- Carries a finger's press from the top of a toy quadcopter down to the power switch on its flight board.
- Datum: the board's upper face, z = 0, on the switch's axis.
- Switch: body to z 3; round plunger 2.5 mm across, top at z 7, 0.2 mm of travel at 1.6 N. It springs back by itself.
- Hood above: a hole 9.5 mm across at its narrowest, at z 13.4. Below z 11.6 it widens to 11.6 mm. The surface round the hole is at about z 15 in front and at the sides, and up to z 16.6 behind.
- The hood lifts off for service. The button must then stay with the board, and must not get out through the hole while the hood is on.
- The board sits on soft mounts, so the button may move slightly in the hole.
- 100,000 a year, moulded without slides.

The switch already has a spring and stops, so the button is only a cap fixed on its plunger. Polypropylene suits the press fit because it yields without cracking.

A stem 4.8 mm across has a six-sided socket, 2.42 mm across flats and 3 mm deep, for the 2.5 mm plunger. The flats crush a little, so a tight socket still goes on. But they overlap the plunger by only 0.08 mm in all, so the grip hangs on the bore and on the plunger. Hold the bore to ±0.03 mm across the flats, which leaves at least 0.05 mm of overlap on a 2.5 mm plunger. A plunger of 2.45 mm would be loose in the widest socket, so measure a batch of switches before the mould is cut, and set the flats 0.08 mm under the thinnest plunger. The hollow narrows to 2 mm above the socket, and that shoulder takes the finger's push. The stem ends 1 mm over the switch's body, well clear of the 0.2 mm travel.

The cap is 9 mm across and has 0.25 mm of play in the hole. Its top stands at z 15.8, a little proud of the hood in front and at the sides. A 10.6 mm flange can't pass the hole, and lies 0.6 mm under the hood's shoulder, so the hood never presses the switch. The cap's side wall is 1 mm thick, and a shallow ring marks the top.

The part in OpenSCAD (millimetres):

```openscad
// Button, drawn at its height in the toy: the board's upper face, z = 0 in the brief, is at z = 16.6 here (BOARD_TOP).

$fn = 96;
eps = 0.01;

LEAD_IN = 0.3;
POST_TOP = 14.8;
BOARD_T = 0.8;
DAMPER_LIP = 1;
BOARD_Z = POST_TOP + DAMPER_LIP;
BOARD_TOP = BOARD_Z + BOARD_T;
SWITCH_H = 7;
BUTTON_D = 9;
BUTTON_CROWN_D = 6.2;
BUTTON_TOP = 32.4;
BUTTON_SHOULDER_Z = 28.2;
BUTTON_LIFT = 0.6;  // room over its flange, so that the hood never holds the switch down
BUTTON_WALL = 1;
BUTTON_FLANGE_D = 10.6;
BUTTON_STEP = 0.3;
BUTTON_STEM_D = 4.8;
BUTTON_CORE = 2;
BUTTON_SEAT = 3;
BUTTON_GRIP = 2.42;  // across the flats of a six-sided socket, which crush on the switch's plunger

PLUNGER_TOP = BOARD_TOP + SWITCH_H;
FLANGE_TOP = BUTTON_SHOULDER_Z - BUTTON_LIFT;

module button() {
    flange = FLANGE_TOP - BUTTON_WALL;
    crown = BUTTON_TOP - BUTTON_STEP;
    outer = BUTTON_D / 2;
    inner = BUTTON_D / 2 - BUTTON_WALL;
    stem = BUTTON_STEM_D / 2;
    foot = PLUNGER_TOP - BUTTON_SEAT;

    difference() {
        rotate_extrude()
            polygon([
                [0, crown - BUTTON_WALL],
                [BUTTON_CORE / 2 - 0.1, crown - BUTTON_WALL],
                [BUTTON_CORE / 2, PLUNGER_TOP],
                [BUTTON_CORE / 2, foot + 2 * LEAD_IN],
                [BUTTON_CORE / 2 + 2 * LEAD_IN, foot],
                [stem - 0.1, foot],
                [stem, crown - BUTTON_WALL],
                [inner - 0.08, crown - BUTTON_WALL],
                [inner, flange],
                [BUTTON_FLANGE_D / 2, flange],
                [BUTTON_FLANGE_D / 2, FLANGE_TOP],
                [outer, FLANGE_TOP],
                [outer - 0.12, BUTTON_TOP - 0.3],
                [outer - 0.4, BUTTON_TOP],
                [BUTTON_CROWN_D / 2 + 0.5, BUTTON_TOP],
                [BUTTON_CROWN_D / 2 + 0.2, crown],
                [BUTTON_CROWN_D / 2 - 0.2, crown],
                [BUTTON_CROWN_D / 2 - 0.5, BUTTON_TOP],
                [0, BUTTON_TOP]
            ]);

        translate([0, 0, foot - eps])
            cylinder(r = BUTTON_GRIP / 2 / cos(30), h = BUTTON_SEAT + eps, $fn = 6);
    }
}

button();
```
